Please design the spring that keeps a surgical grasper shut. It acts between a fixed handle and a thumb lever that turns 7 degrees to open.

Datum: the pivot axis, with heights from the fixed handle's lap face. A 6 mm round collar on the pivot screw stands from 2.1 to 5.8 mm high, under a 10 mm knob. The fixed handle has a 1.85 mm hole through the lap face, 2 mm ahead of the pivot and 6.5 mm above it. The lever's arm, about 4.5 mm thick, has a hollow of 3.5 mm radius in its rear edge, centred 26.5 mm behind the pivot and 30.5 mm below.

Torque on the lever: at least 240 N mm shut, so that the jaws hold, and at most 590 N mm open, so that the thumb doesn't tire. Staff remove and refit the spring by hand at every wash, and it goes through steam at 134 C. 3,000 a year.

A torsion spring round the collar fits the room and lifts off with the screw. It is bent from 1.8 mm 301 stainless spring wire and stress relieved.

The coil has 1.1 turns at 4.25 mm mean radius, so its 6.7 mm bore leaves room to wind up on the 6 mm collar. With a share of the legs, about 48 mm of wire works. The rate is 190,000 x 0.515 / 48 = 2,040 N mm per radian, or 35.6 per degree. Some 9.1 degrees of preload gives 325 N mm shut and 575 open.

Open, the wire sees about 1,000 MPa in plain bending, and more inside the coil; life needs testing. Wire of 1.5 mm with the same torque when shut would reach about 1,340 MPa.

The short leg drops into the handle's hole. The long one runs down to the arm, rises over it and hooks into the hollow. The shape is drawn as fitted; the bender leaves it more open by the preload.

The part in CadQuery (millimetres):

```python
"""Spring. From the pivot axis X runs to the rear and Y up; Z = 0 is the middle plane of handle and lever, 0.5 mm below the lap face."""

from math import acos, atan2, cos, degrees, radians, sin, tan
import cadquery as cq

END_PLAY = 0.1
LEAD_IN = 0.3
THICK = 5
LUG_T = 3
CROOK = (26.5, -30.5, -3.5)
COLLAR_D = 6
COLLAR_T = 3.7
WIRE_D, WIRE_BEND = 1.8, 2.7
LEG_ANGLE, KNEE, KNEE_R = -66, 13, 60
HOOK_START, HOOK_TOP, HOOK_ANGLE = (19, -36, 5.5), 9.5, 230
FOOT = cq.Vector(-2, 6.5)
COIL_R = 4.25
COIL_PITCH = 1.85
WIRE_END = -2.3
LAP_Z = LUG_T - THICK / 2
SHOULDER_L = THICK - LUG_T + END_PLAY
WIRE_Z = LAP_Z + SHOULDER_L + COLLAR_T - (WIRE_D + END_PLAY) / 2


def polar(length, angle):
    """A level vector of the given length and direction."""
    return cq.Vector(length * cos(radians(angle)), length * sin(radians(angle)), 0)


def bent_wire(points, radii):
    """Straight edges through the points, with an arc at each inner corner."""
    edges, start = [], points[0]
    for before, corner, after, radius in zip(points, points[1:], points[2:], radii):
        back, ahead = (before - corner).normalized(), (after - corner).normalized()
        half = back.getAngle(ahead) / 2
        setback = radius / tan(half)
        arc_start, arc_end = corner + back * setback, corner + ahead * setback
        middle = corner + (back + ahead).normalized() * (radius / sin(half) - radius)
        edges.append(cq.Edge.makeLine(start, arc_start))
        edges.append(cq.Edge.makeThreePointArc(arc_start, middle, arc_end))
        start = arc_end
    return edges + [cq.Edge.makeLine(start, points[-1])]


def spring_path():
    """The wire's centre line as fitted: foot in the front handle, coil round the collar, hook in the lever's crook."""
    end, top = cq.Vector(0, 0, WIRE_END), cq.Vector(0, 0, HOOK_TOP)
    centre = cq.Vector(COIL_R - (COLLAR_D + WIRE_D) / 2, 0)  # the coil leans on the collar, with room to wind up
    reach = FOOT - centre
    on = degrees(atan2(reach.y, reach.x) + acos(COIL_R / reach.Length))
    rise = COIL_PITCH * (1 + (LEG_ANGLE + 270 - on) / 360)
    helix = cq.Wire.makeHelix(COIL_PITCH, rise, COIL_R)
    coil = helix.moved(cq.Location((centre.x, 0, WIRE_Z - rise), (0, 0, 1), on)).Edges()[0]
    coil_start, coil_end = coil.positionAt(0), coil.positionAt(1)
    # from here both legs lie level
    low = coil_start - coil.tangentAt(0) * LEAD_IN
    high = coil_end + coil.tangentAt(1) * LEAD_IN
    knee = high + polar(KNEE, LEG_ANGLE)
    hook = cq.Vector(*CROOK[:2]) + polar(-CROOK[2] - WIRE_D / 2, HOOK_ANGLE)
    foot_leg = bent_wire(
        [FOOT + end, FOOT + cq.Vector(0, 0, low.z), low, coil_start],
        [WIRE_BEND, WIRE_BEND],
    )
    hook_leg = bent_wire(
        [coil_end, high, knee, cq.Vector(*HOOK_START), hook + top, hook + end],
        [WIRE_BEND, KNEE_R, WIRE_BEND, WIRE_BEND],
    )
    return cq.Wire.assembleEdges(foot_leg + [coil] + hook_leg)


path = spring_path()
spring = (
    cq.Workplane("XY", origin=(FOOT.x, FOOT.y, WIRE_END))
    .circle(WIRE_D / 2)
    .sweep(path, transition="transformed")
)

result = spring
```
